Four quadcopter arms meet at the frame's centre, clamped between two flat plates. Each slides in along its own length: the front pair points 22.5° ahead of the cross axis, the rear pair 41° behind it. They need one common stop in the middle that sets how far each root goes in. In a crash it also shares the blow with the arm's two M3 screws; in flight it carries nothing.

The roots are 5.5 mm thick and will be cut to your outline with a gap of 0.02 mm. From the centre, x right and y forward, they have screw holes of 3.1 mm at (±4, 13.5) and (±4, −14). Leave the roots as much material there as you can. The plates' full clamping force must stay on the arms. 1,200 a year, cheaply.

A flat-sided stop would locate a root in one direction only. A four-pointed star gives each root a vee, which stops it lengthwise and sideways at once.

The points are slender, so the roots keep their material. The star measures about 18 mm from tip to tip after rounding, and only 7 mm across its valleys. About 4 mm of root is left between a tip and the nearest screw hole.

It is routed from phenolic laminate, a cheap sheet that is hard enough to bear on the roots. The valleys have a 2 mm radius, which a 2.5 mm cutter can follow, and the tips are rounded to 0.8 mm.

The key is 5 mm thick against roots of 5.5 mm. The 0.5 mm left over makes sure that the plates close on the arms and never on the key.

CAD program (build123d, mm):

```python
"""Key. A four-pointed star; each root is pushed home in one of its vees, which shares a blow on the arm's tip with the screws."""

from build123d import *

KEY_T = 5
KEY_TIP = 12
KEY_WAIST = 2.2
KEY_TIP_R = 0.8
KEY_SEAT_R = 2


def both_sides(half):
    """A whole outline from its right half."""
    corners = half + [(-x, y, r) for x, y, r in reversed(half) if x]
    return [(x, y, r) for x, y, r in corners if x or r]


def shape(corners):
    """The sketch inside straight lines from corner to corner, each corner rounded by its radius."""
    with BuildSketch() as sketch:
        with BuildLine():
            FilletPolyline([(x, y) for x, y, _ in corners], radius=[r for _, _, r in corners], close=True)
        make_face()
    return sketch.sketch


half = [(0, KEY_TIP, KEY_TIP_R), (KEY_WAIST, KEY_WAIST, KEY_SEAT_R), (KEY_TIP, 0, KEY_TIP_R), (KEY_WAIST, -KEY_WAIST, KEY_SEAT_R), (0, -KEY_TIP, KEY_TIP_R)]
with BuildPart() as part:
    with BuildSketch():
        add(shape(both_sides(half)))
    extrude(amount=KEY_T)

result = part.part
```
